A hollow side pod on a floating pump vehicle needs its rear end closed. The end must also carry two 1/2 in oil couplers (thread M22, caps up to 43 mm across) and one 1/4 in drain coupler (M16, cap 29 mm), all level and easy to reach with gloves. Inside the pod's 3 mm skin the opening is 247 mm wide from the hull's side plate and 512 high from the pod's floor. The skin's two outer corners have inside radii of 4 mm below and 17 above. Its rear edge runs upright through both bends; between them it slopes 54 mm rearward up to a height of 148, stands upright to 325, then slopes 64 mm forward up to 495. Water presses with up to 5 kPa. One per vehicle, 60 a year.

Following the skin's edge takes three flats, so I bend them from one 3 mm S235 sheet with two bends and weld only round the outline. The two sloping flats run straight on past the skin's bends, so they end 1.3 mm inside its edge at the floor and 6 at the top. The longest flat is about 200 mm high, and 5 kPa on it gives 17 MPa.

The outer corners are rounded to 5 mm below and 19 mm above, slightly more than the skin's inside bends, so the corners need no grinding. The straight edges need play too: a sheet 247 mm wide and 512 high, just like the opening, has none for errors of cutting and bending, and may need grinding to go in. So the top, bottom and outer edges each stop 0.5 mm short of the skin, a gap that the weld fills, and the sheet is 246.5 mm wide and 511 high.

All three couplers go in the upright flat, which keeps them level. The two large ones are 90 mm apart. With the biggest caps on both, that leaves 47 mm for gloved fingers. The drain sits midway between them and 49 mm lower, where it can't be taken for one of the pair. Holes of 22.4 and 16.4 mm clear the threads, and the nuts go on inside.

The model, in CadQuery:

```python
"""Right rear pod end, drawn where it sits on the vehicle.

x runs to the right from the vehicle's middle, y forward, z up from the ground.
The hull's side plate has its outer face at x = 490, and the pod's floor has its inner face at z = 610.
"""

import cadquery as cq

HULL_X = 490
POD_T, POD_R, POD_CROWN_R = 3, 4, 17
POD_X = 740
POD_END = ((105, 607), (48, 758), (48, 935), (120, 1125))  # y, z of the three facets
POD_LOW, POD_TOP, POD_FACE_Y = POD_END[0][1], POD_END[3][1], POD_END[1][0]
COUPLERS, DRAIN_COUPLER = ((552, 867), (642, 867)), (597, 818)  # x, z
WELD_GAP = 0.5  # from the skin to the top, bottom and outer edges; the weld fills it


def folded(points, t):
    """Sharp outline of bent sheet: the points follow one face, the metal lies to their right."""
    face = [cq.Vector(*p) for p in points]
    ways = [(b - a).normalized() for a, b in zip(face, face[1:])]
    rights = [cq.Vector(w.y, -w.x) for w in ways]
    back = [
        p + (a + b) * (t / (1 + a.dot(b)))
        for p, a, b in zip(face, rights[:1] + rights, rights + rights[-1:])
    ]
    return back + face[::-1]


def facet_y(z):
    """Where the end of a pod lies at this height."""
    (y0, z0), (y1, z1) = POD_END[:2] if z < POD_END[1][1] else POD_END[2:]
    return y0 + (y1 - y0) * (z - z0) / (z1 - z0)


low, high, outer = POD_LOW + POD_T + WELD_GAP, POD_TOP - POD_T - WELD_GAP, POD_X - POD_T - WELD_GAP
points = [(facet_y(low), low), *POD_END[1:3], (facet_y(high), high)]

end = (
    cq.Workplane("YZ", origin=(HULL_X, 0, 0))
    .polyline(folded(points, POD_T))
    .close()
    .extrude(outer - HULL_X)
)

# bends, inside and outside
end = end.faces("+Y").edges("|X").fillet(POD_R)
end = end.faces("<Y").edges("|X").fillet(POD_R + POD_T)

# corners that clear the bends of the skin
end = end.faces(">X").edges("<Z").fillet(POD_R + 1)
end = end.faces(">X").edges(">Z").fillet(POD_CROWN_R + 2)

# coupler holes
face = cq.Workplane("XZ", origin=(0, POD_FACE_Y, 0))
end = end.cut(face.pushPoints(COUPLERS).circle(22.4 / 2).extrude(-POD_T))
end = end.cut(face.pushPoints([DRAIN_COUPLER]).circle(16.4 / 2).extrude(-POD_T))

result = end
```
